This lid closes an inspection opening in the sloping nose of a firefighting robot and carries its 0.65 kg work lamp. From the opening's centre, x rearward, it covers a frame of 200 x 340 mm outside that stands 15 mm above the nose sheet and bears 5 mm foam to be pressed to 3.5 mm; two rails, 202 mm long with outer faces at y ±182.5, have M5 threads at x ±83, 7.5 mm above the sheet, for screws with 7 mm shoulders 3 mm long. The lamp's bracket needs M6 threads at (-63, ±45) and its cable socket an M12 hole at (-46, 112), all proof against hose spray, for 60 robots a year.

A shallow pan folded from one sheet covers frame and rails and sheds water past the seal. I use 2 mm aluminium 5052, which folds without cracking and keeps the lid light for one hand.

The pan is 222 x 370 mm and 20.5 mm deep. That depth is the frame's 15 mm, the pressed foam's 3.5 mm and the sheet's 2 mm, so the flanges land on the nose just as the foam reaches its squeeze. Nobody can overtighten it.

The corners stay open, because they lie outside the seal; welding and grinding them would add work and no tightness. Inside, the pan has 0.5 mm of play to each rail. Its four side holes are 7.4 mm, so the screws tighten on their shoulders and don't pull the flanges in.

Sheet of 2 mm is too thin for M6 threads under a shaking lamp, so two 8.75 mm holes take pressed-in nuts. These are open through and lie inside the foam frame, so under a dry bracket hose water would creep in and down the threads into the hull. I therefore bed the bracket's foot in MS polymer sealant, in an unbroken ring round each nut, and coat both screws' threads and the undersides of their heads with it. Silicone is barred, because its vapour can blind the robot's gas sensor. A bracket that has been taken off needs fresh sealant. The socket gets a 12.3 mm hole.

CAD program (CadQuery, mm):

```python
"""Hatch."""

import cadquery as cq

SKIN = 2
HATCH_SIZE = (222, 370, 20.5)
LID_SCREW_DROP = 13
LID_SCREW_INSET = 28
LID_SHOULDER = (7, 3)
LAMP_X = -88
LAMP_SCREWS = [(0, -45), (0, 45)]
LAMP_SOCKET_AT = (-46, 112)


def channel(plane, width, depth, t):
    """The section of a sheet channel, bent to an inner radius of its thickness."""
    x = width / 2
    return (
        cq.Workplane(plane)
        .moveTo(x, -depth)
        .lineTo(x, -2 * t)
        .tangentArcPoint((x - 2 * t, 0), relative=False)
        .lineTo(-x + 2 * t, 0)
        .tangentArcPoint((-x, -2 * t), relative=False)
        .lineTo(-x, -depth)
        .lineTo(-x + t, -depth)
        .lineTo(-x + t, -2 * t)
        .tangentArcPoint((-x + 2 * t, -t), relative=False)
        .lineTo(x - 2 * t, -t)
        .tangentArcPoint((x - t, -2 * t), relative=False)
        .lineTo(x - t, -depth)
        .close()
    )


def pan_of(size):
    """A sheet pan with four flanges, its top face on z = 0. Its corners are open, and lie outside any seal."""
    length, width, depth = size
    along = channel("XZ", length, depth, SKIN).extrude(width / 2 - 2 * SKIN, both=True)
    across = channel("YZ", width, depth, SKIN).extrude(length / 2 - 2 * SKIN, both=True)
    return along.union(across)


def lid_screws(size):
    return [(k * (size[0] / 2 - LID_SCREW_INSET), -LID_SCREW_DROP) for k in (-1, 1)]


screw_holes = (
    cq.Workplane("XZ")
    .pushPoints(lid_screws(HATCH_SIZE))
    .circle((LID_SHOULDER[0] + 0.4) / 2)
    .extrude(HATCH_SIZE[1], both=True)
)

# M6 clinch nuts, open through: lamp bracket and screws are bedded in sealant
lamp_holes = (
    cq.Workplane("XY")
    .pushPoints([(LAMP_X + 25 + x, y) for x, y in LAMP_SCREWS])
    .circle(8.75 / 2)
    .extrude(-SKIN)
)
socket_hole = cq.Workplane("XY").moveTo(*LAMP_SOCKET_AT).circle(6.15).extrude(-SKIN)

hatch = pan_of(HATCH_SIZE).cut(screw_holes).cut(lamp_holes).cut(socket_hole)

result = hatch
```
